Toothed belts in an actuator's drive are tightened by sliding the motor's plate outward on top of the case. This part is the fixed abutment that two M8 draw bolts pull against. We need 12 a year.

Measured from the motor's axis in its middle position, and from the case's top:
- Case: two M8 threads, 141.5 mm out and 80 mm to either side.
- Motor plate: edge 124 mm out, sliding 5 mm each way; two M8 threads in that edge, 50 mm to either side and 7.5 mm up.
- The case's rim ends 151 mm out.
- Total pull on the belts' shafts while tightening: up to 8 kN.
- Once the motor plate is clamped and the draw bolts are slackened, the load is off.
- Damp, salty air.

All the job asks for is a stiff beam with four holes, so it is a 200 mm length of 19.05 mm square S355 bar, sawn, drilled and painted against the salty air. The 22 mm between the plate's furthest position and the case's rim takes that section with about 3 mm to spare at the plate.

Two upright 9 mm holes at ±80 mm take the screws into the case. Two level ones at ±50 mm, 7.5 mm up, face the threads in the plate's edge, so the bolts pull straight.

Each bolt pulls 4 kN, 30 mm from its support. The weakest section is at a draw hole, where 10 mm of the height is left: 4,000 × 30 / (10.05 × 19.05² / 6) = 197 MPa, against a yield of 345. It bears that only until the motor plate is clamped and the draw bolts are slackened.

The part in build123d (millimetres):

```python
"""Tension bar. The origin is on the case's top, 141.5 mm out from the motor's axis; +X points outward."""

from build123d import *

CLEAR = {5: 5.5, 6: 6.6, 8: 9, 10: 11, 12: 13.5, 16: 17.5, 20: 22}  # ISO 273
UP = (Align.CENTER, Align.CENTER, Align.MIN)
DOWN = (Align.CENTER, Align.CENTER, Align.MAX)
PLATE_T = 15
BAR_L = 200
BAR_T = 19.05
BAR_FIX = 80
BAR_DRAW = 50


def from_above(z, spots):
    return [Pos(x, y, z) for x, y in spots]


def drill(places, diameter, depth, lead_in=0):
    with Locations(*places):
        Cylinder(diameter / 2, depth, align=DOWN, mode=Mode.SUBTRACT)
        if lead_in:
            Cone(diameter / 2, diameter / 2 + lead_in, lead_in, align=DOWN, mode=Mode.SUBTRACT)


BAR_FIX_HOLES = from_above(BAR_T, [(0, k * BAR_FIX) for k in (-1, 1)])
BAR_DRAW_HOLES = [Pos(BAR_T / 2, k * BAR_DRAW, PLATE_T / 2) * Rot(0, 90, 0) for k in (-1, 1)]

with BuildPart() as part:
    Box(BAR_T, BAR_L, BAR_T, align=UP)
    drill(BAR_FIX_HOLES + BAR_DRAW_HOLES, CLEAR[8], BAR_T)

result = part.part
```
